Design the sacrificial stop for a robot's first axis, which must turn a full 180° each way. A dog on the turning part pushes this piece over, from one side of a socket to the other, and is stopped by it there.

Heights count from the socket's pivot, a fixed 16 mm dowel that crosses the socket.
- The pocket is 46.5 mm wide along the dowel. Its floor is 32 mm below the pivot and its rim 95 mm above.
- From 25 mm above the pivot, its two walls lean outward by 17° from the vertical, and their planes pass 22.2 mm from the pivot's axis. Below that they are vertical, 31 mm to either side.
- The dog spans heights 191 to 233 mm. Nothing may rise above 250 mm.
- A hit at full speed brings 3.1 kJ. The piece may be spoilt, but it must not snap.
- Light oil and lint are present. 100 are needed a year, plus spares.

The stop has to tip freely in daily use, then absorb 3.1 kJ once. A round bar of S355 does both: it lies along either wall, and it bends where a hard pin could snap.

The diameter is 44.45 mm, a bright-bar size, which fits the walls and leaves 2 mm of play in the pocket. The bar is faced to 244 mm and chamfered. It reaches 222 mm above the pivot, so even when tipped by 17° its end stands about 212 mm high, well inside the dog's band. Below the pivot it ends after 22 mm and swings clear of the floor.

A cross hole of 16.5 mm turns on the dowel with 0.5 mm of play.

In a hit the bar bends over the rim. At a mean flow stress of 450 MPa its plastic moment is 44.45³ / 6 x 450 = 6.6 kN m, so 3.1 kJ bends it by about 27°. That remains to be tested.

The part in CadQuery (millimetres):

```python
"""Waist stop pin."""

import cadquery as cq

TIP_D = 44.45
TIP_ENDS = (-22, 222)
TIP_PIVOT = 16
edge = 0.5  # lead-in chamfer on each square outside corner

piece = (
    cq.Workplane("XY", origin=(0, 0, TIP_ENDS[0]))
    .circle(TIP_D / 2)
    .extrude(TIP_ENDS[1] - TIP_ENDS[0])
    .faces("<Z or >Z")
    .edges()
    .chamfer(edge)
)

pivot = cq.Workplane("XZ").circle((TIP_PIVOT + 0.5) / 2).extrude(TIP_D, both=True)

result = piece.cut(pivot)
```
